Job: anchor the armour of a tow cable, so that an underwater vehicle can hang from it. The armour wires are splayed and set in socketing resin inside the part.

Interfaces, from the top face of the steel head below it:

- The head is 84 mm across. A spigot 49.9 mm in diameter stands 3 mm proud of its face.
- It has eight M8 threads, 14.5 mm deep, on a 66 mm circle, the first at 22.5 degrees.
- A 24 mm bore through the head takes the cable's electrical tail downward.
- The cable is 17.3 mm across and leaves straight up.

The cable pulls with 10.6 kN, and up to 0.9 kN of side pull acts where it leaves the part. The cable must not chafe there. Seawater and deck, for years. We build two a year.

The part is round about the cable, so it is turned from 316 bar, from both ends. Eight notches are then milled and eight holes drilled.

Inside, a cone widens from 18 to 44 mm over 58.5 mm, toward the head. The pull wedges the resin into it: 10,600 N on 1,266 mm² of projected area is 8.4 MPa. A 50 mm recess centres the part on the head's spigot. The bore leaves 0.35 mm round the cable and flares to 21 mm at the mouth, so no sharp edge chafes it.

Outside, the foot is 84 mm across, like the head. Above 36 mm it tapers to a 26 mm neck, since nothing there needs the full width. The neck is 19 mm long and sees about 13 MPa from the side pull.

The notches, 14 mm wide, give M8 cap heads flat seats 38 mm up. With 50 mm screws, 12 mm enters the threads. The straight pull puts 1.3 kN on each, and the side pull adds up to 1 kN. Between screw hole and cone at least 6.5 mm of wall remains, and 3.5 mm beside the shallow recess.

The part in FreeCAD (millimetres):

```python
"""Cable socket."""

import math
import FreeCAD as App
import Part
from FreeCAD import Vector

SOCKET_D = 84
SOCKET_BARREL = 36
SOCKET_CONE = 121
SOCKET_H = 140
SOCKET_NECK = 26
SOCKET_PCD, SOCKET_SCREWS, NOTCH_W, NOTCH_FLOOR = 66, 8, 14, 38
PILOT_D = 50
PILOT_H = 3
POT_D, POT_L, CABLE_BORE, CABLE_FLARE = 44, 62, 18, 1.5  # the cone in which the armour is potted, and the cable's way out
CLEAR = {3: 3.4, 4: 4.5, 5: 5.5, 6: 6.6, 8: 9, 10: 11, 12: 13.5, 16: 17}


def sin(degrees):
    return math.sin(math.radians(degrees))


def cos(degrees):
    return math.cos(math.radians(degrees))


def polar(radius, degrees):
    return radius * cos(degrees), radius * sin(degrees)


def circle_of(radius, count, first=0):
    return [polar(radius, first + 360 * k / count) for k in range(count)]


def half_section(corners):
    """The (radius, z) outline of a round piece."""
    points = [Vector(r, 0, z) for r, z in corners]
    return Part.Face(Part.makePolygon(points + points[:1]))


def slot(x, y, separation, width):
    """A slot along x, centred on (x, y)."""
    a, r = separation / 2, width / 2
    return Part.Face(Part.Wire([
        Part.LineSegment(Vector(x - a, y - r, 0), Vector(x + a, y - r, 0)).toShape(),
        Part.Arc(Vector(x + a, y - r, 0), Vector(x + a + r, y, 0), Vector(x + a, y + r, 0)).toShape(),
        Part.LineSegment(Vector(x + a, y + r, 0), Vector(x - a, y + r, 0)).toShape(),
        Part.Arc(Vector(x - a, y + r, 0), Vector(x - a - r, y, 0), Vector(x - a, y - r, 0)).toShape(),
    ]))


SOCKET_HOLES = circle_of(SOCKET_PCD / 2, SOCKET_SCREWS, 180 / SOCKET_SCREWS)
POT_FOOT = PILOT_H + 0.5
SOCKET_OUTSIDE = [(SOCKET_D / 2 - 1, 0), (SOCKET_D / 2, 1), (SOCKET_D / 2, SOCKET_BARREL), (SOCKET_NECK / 2, SOCKET_CONE), (SOCKET_NECK / 2, SOCKET_H - 1), (SOCKET_NECK / 2 - 1, SOCKET_H)]
SOCKET_MOUTH = [(CABLE_BORE / 2 + CABLE_FLARE, SOCKET_H), (CABLE_BORE / 2, SOCKET_H - 4 * CABLE_FLARE)]
SOCKET_INSIDE = [(CABLE_BORE / 2, POT_L), (POT_D / 2, POT_FOOT), (PILOT_D / 2, POT_FOOT), (PILOT_D / 2, 0)]

socket = half_section([*SOCKET_OUTSIDE, *SOCKET_MOUTH, *SOCKET_INSIDE]).revolve(Vector(0, 0, 0), Vector(0, 0, 1), 360)

notch = slot(SOCKET_PCD / 2 + NOTCH_W / 2, 0, NOTCH_W, NOTCH_W).extrude(Vector(0, 0, SOCKET_H))
notch.translate(Vector(0, 0, NOTCH_FLOOR))
notches = [notch.rotated(Vector(0, 0, 0), Vector(0, 0, 1), (180 + 360 * k) / SOCKET_SCREWS) for k in range(SOCKET_SCREWS)]
socket = socket.cut(notches)

holes = [Part.makeCylinder(CLEAR[8] / 2, SOCKET_H + 2, Vector(x, y, -1)) for x, y in SOCKET_HOLES]
socket = socket.cut(holes)

result = socket.removeSplitter()
Part.show(result)
```
